Two plates on opposite faces of a gantry crane's upright, a 90 mm square tube, join its foot to the base. Each fills the space between the tube's face, 45 mm from the tube's axis, and a fixed side plate whose face is 50 mm from it once bolted up. The two side plates are welded on 0.5 mm further apart than the foot is wide, so that it slides in, and the bolts draw them shut. Four M12 bolts with 24 mm washers cross each joint, 63 mm either side of the axis, 24 and 74 mm above the base's top; the side plate ends 95 mm above it. The eight bolts of a leg share 20.5 kN downward and 5.6 kN m that rocks the upright in the plates' plane. The crane is used indoors, and 1,200 plates are needed a year.

The gap fixes the thickness at 5 mm, so strength has to come from the steel: S355. Rocking puts 5.6 kN m / (8 × 68 mm) = 10.3 kN on each bolt. With its share of the weight the worst bolt carries about 12.7 kN, and if friction slips, it bears on the hole at 12.7 kN / (12 × 5 mm) = 212 MPa.

The plate is 168 mm wide, 21 mm past the bolts, or 1.6 hole diameters. It is 95 mm high, from the base's top to the side plate's edge. The washers stay 6 mm outside the tube, which leaves room for the flare-groove welds along its 10 mm round corners; a 4 mm fillet joins the plate's top edge to the tube. The outline is laser-cut with 3 mm corners, and the 13 mm holes are drilled in a jig because they carry load.

CAD program (build123d, mm):

```python
"""Foot plate. The origin is the middle of its top edge, 95 mm above the base's top; y points up."""

from build123d import *

UPRIGHT = 90
BASE = 100
CORNER_R = 3
SIDE_W = 168
FOOT_H = 95
FOOT_T = (BASE - UPRIGHT) / 2
HOLE = 13
FOOT_PITCH_Y, FOOT_PITCH_Z = 126, 50
FOOT_BOLT_DROP = 21  # under the plates' top edge
SIDES = (-1, 1)
FOOT_HOLES = [(i * FOOT_PITCH_Y / 2, -FOOT_BOLT_DROP - row * FOOT_PITCH_Z) for i in SIDES for row in (0, 1)]
width = SIDE_W
height = FOOT_H
thickness = FOOT_T
holes = FOOT_HOLES
hole_d = HOLE

with BuildPart() as flat:
    with BuildSketch():
        RectangleRounded(width, height, CORNER_R, align=(Align.CENTER, Align.MAX))
    extrude(amount=thickness)
    if holes:
        with Locations(holes):
            Hole(hole_d / 2)

result = flat.part
```
